- Drives a cutter's rod both ways in a 100 mm aluminium bore, and acts as the end stop in both directions.
- From the bore's front floor: rear cap face at 130 mm, with a recess 45 mm across and 15 deep in its middle for the rod's end and lock nut; stroke 100 mm. The floor's corner has a 1.5 mm radius, and a 40 mm rod passage opens in its middle.
- Rod: shoulder 34 mm across, 2 mm behind the floor at full stroke; then a land 24.94 mm across and 10 long with its own O-ring, then M24 x 1.5 with a 12 mm lock nut behind the piston.
- Oil at 207 bar on either side: 163 kN forward, 143 kN back.
- Seal set: housing 84.5 mm across and 6.3 wide. Guide tape: 1.5 x 5.4 mm.
- 20 a year. The rod is held from the front while this is screwed on from the rear.

The gap between floor and cap, less the stroke, leaves 30 mm of length. The rod's shoulder decides the material. Of the 163 kN, 153 pass through a ring of 374 mm², which is 410 MPa. Aluminium would crush, so it is turned from quenched and tempered 42CrMo4.

The outside is 99.4 mm, so steel stays off the aluminium bore. Two guide-tape grooves near the ends carry side load, with the seal groove midway.

A dish 88 mm across and 2 deep lets oil under the landed piston. It leaves a landing ring of 1,217 mm², or 134 MPa on the aluminium floor at stall. The 1.5 mm front chamfer clears the floor's radius.

The thread runs 15 mm behind the land's seat. Two 8 mm holes on a 70 mm circle in the rear face take a pin spanner.

The model, in FreeCAD:

```python
"""Piston."""

from math import radians, tan

import FreeCAD as App
import Part
from FreeCAD import Vector

LEAD_IN = 0.5
CHAMFER = 1
DRILL_POINT = 140
RELIEF_W = 3
FLOOR_R = 1.5  # blends the bore into its floor; the piston's chamfer clears it
PISTON_D, PISTON_L = 99.4, 30
DISH_D, DISH_H = 88, 2  # lets oil under the piston when it has landed
SEAL_GROOVE_D = 84.5
SEAL_W = 6.3
WEAR_GROOVE_D, WEAR_W, WEAR_EDGE = 97, 5.6, 3  # for guide tape 1.5 x 5.4
WEAR_XS = [WEAR_EDGE, PISTON_L - WEAR_EDGE - WEAR_W]
SEAL_X = (PISTON_L - SEAL_W) / 2
SPANNER_D, SPANNER_DEPTH, SPANNER_PCD = 8, 8, 70
LAND_D, LAND_L = 25, 10
ROD_THREAD = 24


def point_length(d):
    """Length of a drill's point."""
    return d / 2 / tan(radians(DRILL_POINT / 2))


def turned(section):
    """Solid of a closed half section in XY, turned about the X axis."""
    points = [Vector(x, y, 0) for x, y in section]
    face = Part.Face(Part.makePolygon(points + points[:1]))
    return face.revolve(Vector(0, 0, 0), Vector(1, 0, 0), 360)


def drilling(d, depth):
    """The room of a blind hole below x = 0, with a chamfered mouth and the drill's point."""
    return turned([(0, 0), (0, d / 2 + LEAD_IN), (-LEAD_IN, d / 2),
                   (-depth, d / 2), (-depth - point_length(d), 0)])


def groove(x, width, d):
    """Section of a ring groove in the piston's outside, from its high x side to its low one."""
    return [(x + width, outer), (x + width, d / 2), (x, d / 2), (x, outer)]


outer, thread_start = PISTON_D / 2, DISH_H + LAND_L + RELIEF_W
spanner_hole = drilling(SPANNER_D, SPANNER_DEPTH)
piston = turned([
    (0, DISH_D / 2), (DISH_H, DISH_D / 2 - DISH_H), (DISH_H, LAND_D / 2 + LEAD_IN), (DISH_H + 3 * LEAD_IN, LAND_D / 2),
    (thread_start, LAND_D / 2), (thread_start, ROD_THREAD / 2), (PISTON_L, ROD_THREAD / 2),
    (PISTON_L, outer - CHAMFER), (PISTON_L - CHAMFER, outer),
    *groove(WEAR_XS[1], WEAR_W, WEAR_GROOVE_D),
    *groove(SEAL_X, SEAL_W, SEAL_GROOVE_D),
    *groove(WEAR_XS[0], WEAR_W, WEAR_GROOVE_D),
    (FLOOR_R, outer), (0, outer - FLOOR_R),
])
for y in (SPANNER_PCD / 2, -SPANNER_PCD / 2):
    piston = piston.cut(spanner_hole.translated(Vector(PISTON_L, y, 0)))

result = piston
Part.show(result)
```
